This rod joins an air piston to the plate it moves, pushing with up to 493 N and pulling with 430 N at 8 bar, and it passes on about 1.2 kN when a full load meets either stop. Measured from the rod's shoulder on the piston, the piston offers a 10 mm pilot 2 mm deep and an M8 thread reaching 16 mm down; the plate's socket is 10.5 mm wide and 4 mm deep, with its floor at 124.4 mm, and an M6 screw enters the rod there by 15 mm. A 10 mm plain bush and a lip seal with wiper rub on the rod up to 113 mm from the shoulder. The rod must be held from turning while that screw is tightened. We need 600 a year, for slightly damp indoor air.

A seal rubs on this rod in damp air, so it is stainless 303: turned at both ends in a collet, then ground centreless to 9.97 mm. The shoulder-to-end length is 124.4 mm, held within 0.05 mm because it sets where the plate stops.

The M8 stud is 14 mm long. A relief 2 mm wide and 6.2 mm in diameter lets the shoulder seat fully. Its 30 mm² carries the 1.2 kN at 40 MPa, on top of the tightening load.

At the plate end the M6 thread runs 16.5 mm deep for the 15 mm of screw. Two flats, 8 mm across and 5 mm long, take a spanner. They start at 115.4 mm, beyond the part that the wiper touches and just short of the socket. The front edge tapers 0.4 mm over 1 mm to lead the seal on; a thin sleeve keeps its lips off the flats.

CAD program (build123d, mm):

```python
"""Piston rod."""

import math
from build123d import *

PLATE_T = 15.5  # base plate and face plate
BODY_L = 142.5
GAP = 1.5  # between body and face plate, retracted; more than a bumper can give
BODY_FRONT = PLATE_T + BODY_L
FACE_Y = BODY_FRONT + GAP
LEAD = 0.4  # lead-in of holes and shaft ends
PORT_LEAD = 0.2  # lead-in of the M6 thread, small so that the rod's end keeps its bearing face
PITCH = {3: 0.5, 4: 0.7, 5: 0.8, 6: 1, 8: 1.25, 12: 1}  # ISO metric coarse; M12 is fine


def core(thread):
    """The tap drill of a thread."""
    return math.ceil(round((thread - PITCH[thread]) * 10, 3)) / 10


SCREW_M = 6
ROD_D, ROD_PLAY = 10, 0.03
SOCKET_DEPTH = 4  # the rod stands so deep in the face plate
ROD_THREAD, ROD_DRILL = 16.5, 19.5  # M6 in the piston rod's end
ROD_STUD_M, ROD_STUD_L, ROD_RELIEF_D, ROD_RELIEF_W = 8, 14, 6.2, 2
ROD_FLATS, ROD_FLATS_L = 8, 5
ROD_LEAD = (0.4, 1)  # lead-in for seals: across, along
PISTON_L = 26
PISTON_PILOT = 2
BUMPER_T = 3
BUMPER_PROUD = 1.3  # all that it can give; less than GAP, so the face plate never meets the body
BUMPER_RECESS = BUMPER_T - BUMPER_PROUD
PISTON_Y = PLATE_T + BUMPER_PROUD
ROD_Y = PISTON_Y + PISTON_L - BUMPER_RECESS - PISTON_PILOT  # the rod's shoulder
ROD_L = FACE_Y + SOCKET_DEPTH - ROD_Y
SMALL_LEAD = 0.3
HIGH = (Align.CENTER, Align.CENTER, Align.MAX)


def hole(*steps, lead=LEAD, point=False):
    """A hole down from z = 0 in steps of (diameter, depth), with a lead-in, and a flat floor or a drill's point."""
    outline, top = [(0, 0), (steps[0][0] / 2 + lead, 0)] if lead else [(0, 0)], -lead
    for d, depth in steps:
        outline += [(d / 2, top), (d / 2, -depth)]
        top = -depth
    outline.append((0, top - point * steps[-1][0] / 2 / math.tan(math.radians(59))))
    with BuildPart() as cutter:
        with BuildSketch(Plane.XZ):
            Polygon(*outline[::-1], align=None)
        revolve(axis=Axis.Z)
    return cutter.part


def tapped(thread, length, depth, lead=LEAD):
    """A thread of that length in a drilled hole of that depth."""
    return hole((thread, length), (core(thread), depth), lead=lead, point=True)


def cut(cutter):
    add(cutter, mode=Mode.SUBTRACT)


def ring(outer, inner, length, z=0):
    """A plain ring that stands on z: a groove's room, or a sleeve."""
    with BuildPart() as sleeve:
        with BuildSketch(Plane.XY.offset(z)):
            Circle(outer / 2)
            Circle(inner / 2, mode=Mode.SUBTRACT)
        extrude(amount=length)
    return sleeve.part


def rims(builder, d, *heights):
    """The circular edges of diameter d at these heights."""
    return [e for e in builder.edges().filter_by(GeomType.CIRCLE) if abs(2 * e.radius - d) < 1e-4 and any(abs(e.arc_center.Z - z) < 1e-4 for z in heights)]


d = ROD_D - ROD_PLAY
with BuildPart() as rod:
    with BuildSketch(Plane.XZ):
        Polygon((0, 0), (d / 2 - SMALL_LEAD, 0), (d / 2, SMALL_LEAD), (d / 2, ROD_L - ROD_LEAD[1]), (d / 2 - ROD_LEAD[0], ROD_L), (0, ROD_L), align=None)
    revolve(axis=Axis.Z)
    Cylinder(ROD_STUD_M / 2, ROD_STUD_L, align=HIGH)
    chamfer(rims(rod, ROD_STUD_M, -ROD_STUD_L), (ROD_STUD_M - ROD_RELIEF_D) / 2)
    cut(ring(ROD_D, ROD_RELIEF_D, ROD_RELIEF_W, -ROD_RELIEF_W))
    with Locations((0, 0, ROD_L)):
        cut(tapped(SCREW_M, ROD_THREAD, ROD_DRILL, PORT_LEAD))
    with Locations((0, 0, ROD_L - SOCKET_DEPTH)):  # spanner flats, ahead of the wiper
        with PolarLocations(ROD_FLATS / 2, 2):
            Box(ROD_D, ROD_D, ROD_FLATS_L, align=(Align.MIN, Align.CENTER, Align.MAX), mode=Mode.SUBTRACT)

result = rod.part
```
